The outer end of a hoist's servo motor needs a plate that closes the casing, carries the rotor's bearing and holds the brake. Take the plate's casing-side face as zero, outward positive.

- Casing: 130 mm square, bored 110.5, M5 threads at (±32, ±52), with a gasket between.
- M8 screws that hold the motor's other end stand at (±51.3, ±51.3); a key must reach them from this end.
- Bearing 6203, 40 across, from -7 to 5, free to move 0.25 mm.
- Brake, 66 across, mounted at 9 by three M4 screws on a 57 mm circle, the first at 0°. It holds 9 N m.
- Its 3 mm lead passes inward at radius 28, at 155°.
- A cap covers the brake. Its nose is 72.6 across, starts at 9 and carries an O-ring of 1.5 mm cord; above 11 it is 74.9.

Hosed down at times, IP55. 600 pieces a year.

Bearing, brake and cap must share one axis, so their seats are bored in one milled piece of 6061.

The plate is 12 mm thick. A 110.45 mm spigot, 3 mm long, centres it in the casing. The bearing starts 7 mm inside, so a 68 mm boss reaches in to it. The boss also gives the M4 brake threads their full 16 mm of metal. The bearing seat is 12.25 deep for the free play, and a 32 mm bore behind it lets the shaft through to the brake.

On the outside, a 75 mm recess, 3 mm deep, puts the brake's face at 9 and takes the cap's nose. The O-ring's 1.5 mm cord is squeezed into a 1.2 mm gap. A 20° lead-in at the recess's mouth keeps the edge from cutting it.

The corners are notched from 41 mm outward, which clears the way to the M8 screws. The two edges over the casing screws are stepped down by 3 mm.

The part in CadQuery (millimetres):

```python
"""Motor end plate.

The motor's axis is z, and +z points outward. The casing-side face, the brief's zero, lies at z = 174.
"""

import math
import cadquery as cq

LEAD_IN = 0.5
RING_SLOPE = math.tan(math.radians(20))  # of the lead-ins that an O-ring passes, to ISO 3601-2


def polar(radius, angle):
    return radius * math.cos(math.radians(angle)), radius * math.sin(math.radians(angle))


RUNNING = 0.05
END_FLOAT = 0.25
B6203 = (17, 40, 12)
FRAME = 130
NOTCH, NOTCH_R, MOTOR_EDGE_R = 41, 8, 2
CASING_END = 174
MOTOR_END = 186
END_STEP = 3
CAP_D = 75
CASING_MOUTH = 110.5
LEAD_ANGLE = 155
CASING_SCREWS = [(x, y) for x in (-32, 32) for y in (-52, 52)]
SPIGOT = 3
END_BOSS = (68, 167)
BRAKE_FACE = 183
BRAKE_CIRCLE = 57
SEAT_LEAD_IN = 1.2

# The square frame with a notch at each corner for a flange bolt.
plate = (
    cq.Workplane("XY", origin=(0, 0, CASING_END))
    .rect(FRAME, 2 * NOTCH)
    .extrude(MOTOR_END - CASING_END)
    .union(
        cq.Workplane("XY", origin=(0, 0, CASING_END))
        .rect(2 * NOTCH, FRAME)
        .extrude(MOTOR_END - CASING_END)
    )
    .edges("|Z and (>X or <X or >Y or <Y)")
    .fillet(MOTOR_EDGE_R)
    .edges("|Z")
    .edges(cq.selectors.BoxSelector((-NOTCH - 1, -NOTCH - 1, CASING_END), (NOTCH + 1, NOTCH + 1, MOTOR_END)))
    .fillet(NOTCH_R)
    .faces(">Z")
    .edges()
    .chamfer(1)
)

steps = (
    cq.Workplane("XY", origin=(0, 0, MOTOR_END - END_STEP))
    .rarray(1, FRAME + NOTCH, 1, 2)
    .rect(FRAME, FRAME - NOTCH)
    .extrude(END_STEP)
)
plate = plate.cut(steps)

spigot = (
    cq.Workplane("XY", origin=(0, 0, CASING_END - SPIGOT))
    .circle((CASING_MOUTH - RUNNING) / 2)
    .extrude(SPIGOT)
    .faces("<Z")
    .edges()
    .chamfer(LEAD_IN)
)
boss = (
    cq.Workplane("XY", origin=(0, 0, END_BOSS[1]))
    .circle(END_BOSS[0] / 2)
    .extrude(CASING_END - END_BOSS[1])
)
plate = plate.union(spigot).union(boss)

# The bearing seat from below, the bore behind it and the cap's seat from above.
bearing_end = END_BOSS[1] + B6203[2] + END_FLOAT
seats = (
    cq.Workplane("XZ")
    .polyline([
        (0, END_BOSS[1]),
        (B6203[1] / 2 + LEAD_IN, END_BOSS[1]),
        (B6203[1] / 2, END_BOSS[1] + LEAD_IN),
        (B6203[1] / 2, bearing_end),
        (32 / 2, bearing_end),
        (32 / 2, BRAKE_FACE),
        (CAP_D / 2, BRAKE_FACE),
        (CAP_D / 2, MOTOR_END - SEAT_LEAD_IN),
        (CAP_D / 2 + SEAT_LEAD_IN * RING_SLOPE, MOTOR_END),
        (0, MOTOR_END),
    ])
    .close()
    .revolve(360, (0, 0, 0), (0, 1, 0))
)
plate = plate.cut(seats)

# The casing screws' steps and the brake's face lie at the same height.
hole_plane = cq.Workplane("XY", origin=(0, 0, BRAKE_FACE))
plate = plate.copyWorkplane(hole_plane).pushPoints(CASING_SCREWS).cboreHole(5.5, 10, 5.5)
plate = (
    plate.copyWorkplane(hole_plane)
    .pushPoints([polar(BRAKE_CIRCLE / 2, angle) for angle in (0, 120, 240)])
    .hole(4)
)
plate = plate.copyWorkplane(hole_plane).pushPoints([polar(28, LEAD_ANGLE)]).hole(5)

result = plate
```
